Three Hall sensors must stand beside a turning magnet ring at the right angles; this piece holds them and keeps their circuit board off the coils. Heights count rearward from its seat.

Seat: three posts at radius 41.5, at -75°, -15° and 45°, each with a spigot 3.6 mm wide and 1.2 mm high. Screws pass through board and holder into them.

Sensors: bodies 1.5 (radial) x 4.1 x 3 mm, centred at radius 21.5, at -54°, -30° and -6°, from -4.5 to -1.5 mm, leads rearward. An error of 1° is 5 electrical degrees; keep the sensors' play in it below one electrical degree.

Magnet ring: 38 mm across, -6.7 to -1.5 mm. The 44 mm rotor ends at -6.7 and may jump back 0.5 mm. The rear bearing's hub, 37 mm across, runs rearward from -0.5 mm. The coils' inner cheeks start at radius 24.1 and reach -3 mm; outside them the coils rise to -1 mm, and the outer cheeks, from radius 39.5, to -0.5 mm. The housing's radius is 45. Keep clear of x below -2 mm, and of cores where y exceeds 39 mm with x below 12.

10,000 a year.

The angle matters most, so the sensors sit in moulded pockets and don't depend on bent leads. At its tip each pocket is 0.1 mm larger than the body, and at the body's middle, about where it senses, 0.13 mm. That allows 0.066 mm either way at radius 21.5, or 0.18°, which is 0.9 electrical degrees.

The pockets run through three fingers that reach down 4.5 mm. Finger walls are about 0.85 mm, which leaves at least 0.8 mm to the magnet ring. The tips stay 2.2 mm from the rotor, or 1.7 mm after a blow.

The plate is a half ring 1.2 mm thick, level with the spigots, in PBT-GF30 V0. It covers the coils under the board and is cut away where the cores come down. Two pegs at radius 41 locate the board before soldering. The tool parts at the face that the fingers stand on, and the pockets widen toward the board for release and easy loading.

The model, in build123d:

```python
"""Sensor holder."""

import math
from build123d import *

FRAME = 104
HOLDER_Z, HOLDER_T = 61.5, 1.2
BOARD_T = 1.2
BOARD_Z = HOLDER_Z + HOLDER_T
BOARD_RADII = (20, 44.2)
BOARD_BACK = -2  # the straight edge of the half ring
HOLDER_NOTCH = (14, 37)  # corner of the cut-away for the cores
BOARD_SCREW_R = 41.5
BOARD_SCREW_ANGLES = (-75, -15, 45)
POST_SPIGOT = 3.6
PEG_D, PEG_R, PEG_ANGLES = 2, 41, (-55, 25)
HALL_R, HALL_ANGLES = 21.5, (-54, -30, -6)
HALL_BODY = (1.5, 4.1, 3)
HALL_Z = 57
FINGER_WALL = 0.8


def polar(r, degrees):
    return r * math.cos(math.radians(degrees)), r * math.sin(math.radians(degrees))


def level(z):
    return Plane.XY.offset(z)


def discs(places, d, z=0):
    with BuildSketch(level(z)) as sketch:
        with Locations(*places):
            Circle(d / 2)
    return sketch.sketch


def half_ring(inner, notch):
    with BuildSketch() as outline:
        Circle(BOARD_RADII[1])
        Circle(inner, mode=Mode.SUBTRACT)
        with Locations((BOARD_BACK, 0)):
            Rectangle(FRAME, FRAME, align=(Align.MAX, Align.CENTER), mode=Mode.SUBTRACT)
        with Locations(notch):
            Rectangle(FRAME, FRAME, align=(Align.MAX, Align.MIN), mode=Mode.SUBTRACT)
        fillet(outline.vertices(), 1)
    return outline.sketch


def hall_pockets():
    """The pockets through the holder's fingers, which widen toward the board."""
    with BuildPart() as pockets:
        with BuildSketch(level(HALL_Z - HOLDER_Z)):
            with Locations(*[Location(polar(HALL_R, a), a) for a in HALL_ANGLES]):
                Rectangle(HALL_BODY[0] + 0.1, HALL_BODY[1] + 0.1)
        extrude(amount=BOARD_Z - HALL_Z, taper=-0.6)
    return pockets.part


reach = HOLDER_Z - HALL_Z
with BuildPart() as holder:
    extrude(half_ring(BOARD_RADII[0] - 0.4, HOLDER_NOTCH), amount=HOLDER_T)
    with BuildSketch():
        with Locations(*[Location(polar(HALL_R, a), a) for a in HALL_ANGLES]):
            RectangleRounded(HALL_BODY[0] + 2 * FINGER_WALL + 0.3, HALL_BODY[1] + 2 * FINGER_WALL + 0.3, 0.6)
    extrude(amount=-reach, taper=0.6)
    add(hall_pockets(), mode=Mode.SUBTRACT)
    extrude(discs([polar(BOARD_SCREW_R, a) for a in BOARD_SCREW_ANGLES], POST_SPIGOT + 0.1), amount=HOLDER_T, mode=Mode.SUBTRACT)
    extrude(discs([polar(PEG_R, a) for a in PEG_ANGLES], PEG_D - 0.1, HOLDER_T), amount=BOARD_T, taper=3)

result = holder.part
```
